The tail of a servo's leadscrew is too thin for its bearing, because it first has to pass through the nut. This part makes up the difference and turns with the screw at 15,600 rpm.

Measured from the end of the thread toward the tip:
- The tail is plain, ground to 0.68 mm, and 3.75 mm long.
- The bearing's bore is 1.0 mm, from 0.25 to 1.25 mm. The frame's outer face is also at 1.25 mm.
- The frame grows by up to 0.17 mm in damp and heat. It must never push on this part, and the screw must stay free to slide in the bearing.
- The last 1 mm of the tail must stay bare for an anvil.
- Radial load is about 0.6 N at stall; there is no thrust.

It goes on after the screw is in place, from the tip. 50,000 a year.

A 0.99 mm spigot fills the bearing's bore and still slides in it. It is 1.65 mm long, so it runs right through the bearing and puts the 1.5 mm head 0.4 mm outside the frame. Growth of 0.17 mm cannot close that gap.

The bore is 0.7 mm on a 0.68 mm tail, a gap that a thin retaining compound can fill. Bonding avoids a press force on a slender screw that is already in its bearings. The head adds 1.0 mm, which makes the bonded length 2.65 mm and leaves 1.1 mm of the tail bare.

The spigot's wall is only 0.145 mm. Free-cutting brass turns cleanly at that thickness, and spigot and bore are cut in one holding so that they run true. The spigot's end has a 0.05 mm chamfer to enter the bearing; the head's outer end is coned by 0.25 mm.

The model, in build123d:

```python
"""Collar. The origin is where the spigot meets the head, 1.65 mm from the end of the thread; z runs toward the screw's tip."""

from build123d import *

LEAD_IN = 0.1
BEARING_BORE = 1.0
JOURNAL_D = BEARING_BORE - 0.01
COLLAR_D, COLLAR_L, COLLAR_CONE, COLLAR_BORE = 1.5, 1.0, 0.25, 0.7
SPIGOT_L = 1.65
FROM_BASE = (Align.CENTER, Align.CENTER, Align.MIN)
FROM_TOP = (Align.CENTER, Align.CENTER, Align.MAX)

with BuildPart() as collar:
    Cylinder(COLLAR_D / 2, COLLAR_L, align=FROM_BASE)
    Cylinder(JOURNAL_D / 2, SPIGOT_L, align=FROM_TOP)
    chamfer(collar.edges().group_by(Axis.Z)[0], LEAD_IN / 2)
    chamfer(collar.edges().group_by(Axis.Z)[-1], COLLAR_CONE)
    Hole(COLLAR_BORE / 2)

result = collar.part
```
